An actuator's rear end piece must close the gearbox, back up the screw's thrust bearing and hang the unit on a 12 mm h11 clevis pin (ISO 2341) in a fork 20 mm wide. Take the gearbox's flat rear face, 53 mm across with a 41 mm bore, as datum. The bearing, 32 mm outside and 10 mm wide, ends 2 mm inside it, with a 0.3 mm shim behind. A 22 mm lock nut turns there and reaches 6 mm outside. Six M3 threads lie on a 23.5 mm radius at 0, ±45, ±135 and 180°, with a 3 mm dowel at 90° standing out 4 mm; the pin runs parallel to the 0–180° line. Push and pull reach 6 kN in work and 15 kN in a stall. Grease must stay in and splashes out. The yearly need is 1,500.

Push goes straight from bearing to pin, while pull hangs on the six screws, so the joint must not settle. The flange therefore seats metal on metal, and an O-ring on the spigot does the sealing: its groove is 1.15 mm deep under the 41 mm bore and squeezes the 1.5 mm cord by 23%.

The piece is A356, gravity die cast, heat treated to T6, then turned and reamed. The spigot, 10 mm long, centres in the gearbox and is itself bored to 32 mm for the bearing. Behind that a 24 mm room clears the lock nut.

The lug is 16 mm thick with a nose radius of 16.5 mm and fits the fork with washers. In a stall the pin presses with 15,000 / (12 × 15.4) = 81 MPa, against a yield of 200. The lug spreads toward the flange along the 90° line, where there are no screws, so all six heads stay reachable. The die parts in the lug's middle plane, with 2° of draft.

The model, in build123d:

```python
"""Rear eye."""

from math import acos, atan, cos, hypot, radians, sin, tan
from build123d import *

FIT = 0.04  # play of a spigot, off the shaft
SHIM_T = 0.3  # picked from 0.1 to 0.5 to set a shaft's end play
LEAD_IN = 0.5
CLEARANCE = {3: 3.4, 5: 5.5}
THRUST = (12, 32, 10, 18.4)  # 7201 B, a pair face to face
THRUST_X = 25  # outer faces of the pair
BARREL_D = 53
BARREL_REAR = 27
CHAMBER_D = 41
EYE_SCREW_R, EYE_SCREW_ANGLES = 23.5, (-45, 0, 45, 135, 180, 225)
DOWEL_HOLE, DOWEL_HOLE_L = 3.1, 4.5  # in the piece that a dowel clocks
EYE_X = BARREL_REAR  # metal on metal, since the whole pull crosses this joint
EYE_FLANGE_T, EYE_SPIGOT_L = 9, 10
EYE_REACH, EYE_NOSE_R, EYE_T, EYE_EDGE_R = 31.5, 16.5, 16, 2.5
EYE_DRAFT, EYE_BLEND = 2, 1.5
EYE_SEAT_D, EYE_SEAT_Z = 7, 8.5
O_RING = (38, 1.5)  # ISO 3601
O_GROOVE_D, O_GROOVE_W, O_GROOVE_AT = 38.7, 2, 5  # on the spigot: it squeezes the ring by 23%
NUT_ROOM_D, NUT_ROOM_L = 24, 6.8
PIN_D = 12  # H7, for an ISO 2341 clevis pin
BOTTOM = (Align.CENTER, Align.CENTER, Align.MIN)
TOP = (Align.CENTER, Align.CENTER, Align.MAX)
CUT = Mode.SUBTRACT


def polar(radius, angle):
    return radius * cos(radians(angle)), radius * sin(radians(angle))


def outline(corners):
    """The points of a turned half section, from corners (diameter, z) or (diameter, z, chamfer)."""
    spots = [Vector(c[0] / 2, c[1]) for c in corners]
    points = []
    for k, corner in enumerate(corners):
        if len(corner) == 2:
            points.append(spots[k])
        else:
            points += [spots[k] + (other - spots[k]).normalized() * corner[2] for other in (spots[k - 1], spots[(k + 1) % len(spots)])]
    return [(p.X, p.Y) for p in points]


def half_section(corners, plane=Plane.XZ):
    with BuildSketch(plane) as section:
        with BuildLine():
            Polyline(outline(corners), close=True)
        make_face()
    return section.sketch


def drilled(d, depth, tap=None, tap_depth=0):
    """A blind hole down from z = 0 with its drill point, and its thread at the major diameter."""
    mouth = [(tap, 0), (tap, -tap_depth), (d, -tap_depth)] if tap else [(d, 0)]
    with BuildPart() as hole:
        revolve(half_section([(0, 0), *mouth, (d, -depth), (0, -depth - d / 2 * tan(radians(20)))]), Axis.Z)
    return hole.part


def eye_screw_spots():
    """Across and up from the screw's axis."""
    return [polar(EYE_SCREW_R, 90 - angle) for angle in EYE_SCREW_ANGLES]


SCREW_SECTION = Plane((0, 0, 0), x_dir=(0, 0, 1), z_dir=(0, 1, 0))


def eye_body(stock=0):
    """Flange and lug as cast, along z from the joint face. The die parts in the lug's middle plane, x = 0."""
    base = BARREL_D / 2 - 0.5
    slope = acos(EYE_NOSE_R / hypot(base, EYE_REACH - EYE_FLANGE_T)) - atan((EYE_REACH - EYE_FLANGE_T) / base)
    touch = (EYE_NOSE_R * cos(slope), EYE_REACH + EYE_NOSE_R * sin(slope))
    with BuildPart() as lug:
        with BuildSketch(Plane.YZ):
            with BuildLine():
                Polyline(touch, (base, EYE_FLANGE_T), (base, 0), (-base, 0), (-base, EYE_FLANGE_T), (-touch[0], touch[1]))
                ThreePointArc(touch, (0, EYE_REACH + EYE_NOSE_R), (-touch[0], touch[1]))
            make_face()
        extrude(amount=EYE_T / 2, taper=EYE_DRAFT)
        fillet(lug.faces().sort_by(Axis.X)[-1].edges().filter_by(lambda e: e.center().Z > 1), EYE_EDGE_R)
        mirror(about=Plane.YZ)
    with BuildPart() as body:
        with Locations((0, 0, -stock)):
            Cylinder(BARREL_D / 2, EYE_FLANGE_T + stock, align=BOTTOM)
        with BuildSketch(Plane.XZ):
            Polygon((-BARREL_D, EYE_FLANGE_T + 1), (-BARREL_D, EYE_FLANGE_T - BARREL_D * tan(radians(1))), (0, EYE_FLANGE_T), (BARREL_D, EYE_FLANGE_T - BARREL_D * tan(radians(1))), (BARREL_D, EYE_FLANGE_T + 1), align=None)
        extrude(amount=BARREL_D, both=True, mode=CUT)
        add(lug.part)
        with BuildSketch(Plane.XZ):
            root = (EYE_T / 2 + EYE_BLEND, EYE_FLANGE_T + EYE_BLEND - (EYE_T / 2 + EYE_BLEND) * tan(radians(1)) + 0.01)
            with Locations((0, root[1])):
                Rectangle(2 * root[0], 2 * EYE_BLEND, align=(Align.CENTER, Align.MAX))
            with Locations(root, (-root[0], root[1])):
                Circle(EYE_BLEND - 0.01, mode=CUT)
        extrude(amount=base - EYE_EDGE_R - EYE_BLEND, both=True)
    return body.part


def eye_spigot():
    floor = THRUST_X + SHIM_T - EYE_X
    return [(0, 1), (CHAMBER_D - FIT, 1), (CHAMBER_D - FIT, -EYE_SPIGOT_L, LEAD_IN), (0, -EYE_SPIGOT_L)], [
        (0, -EYE_SPIGOT_L), (THRUST[1] + 2 * LEAD_IN, -EYE_SPIGOT_L), (THRUST[1], LEAD_IN - EYE_SPIGOT_L), (THRUST[1], floor), (NUT_ROOM_D, floor), (NUT_ROOM_D, NUT_ROOM_L), (0, NUT_ROOM_L)]


spigot, room = eye_spigot()
with BuildPart() as eye:
    add(eye_body())
    revolve(half_section(spigot), Axis.Z)
    revolve(half_section(room), Axis.Z, mode=CUT)
    with BuildSketch(Plane.XZ), Locations((O_GROOVE_D / 2, -O_GROOVE_AT)):
        Rectangle(2 * O_RING[1], O_GROOVE_W, align=(Align.MIN, Align.CENTER))
    revolve(axis=Axis.Z, mode=CUT)
    with Locations([(-up, across, EYE_SEAT_Z) for across, up in eye_screw_spots()]):
        Cylinder(CLEARANCE[3] / 2, EYE_SEAT_Z, align=TOP, mode=CUT)
        Cylinder(EYE_SEAT_D / 2, 1, align=BOTTOM, mode=CUT)
    with Locations(Location((0, EYE_SCREW_R, 0), (180, 0, 0))):
        add(drilled(DOWEL_HOLE, DOWEL_HOLE_L), mode=CUT)
    bore, half = PIN_D, EYE_T / 2
    revolve(half_section([(0, -half), (bore + 0.6, -half), (bore, 0.3 - half), (bore, half - 0.3), (bore + 0.6, half), (0, half)], SCREW_SECTION.shift_origin((0, 0, EYE_REACH))), Axis((0, 0, EYE_REACH), (1, 0, 0)), mode=CUT)

result = eye.part
```
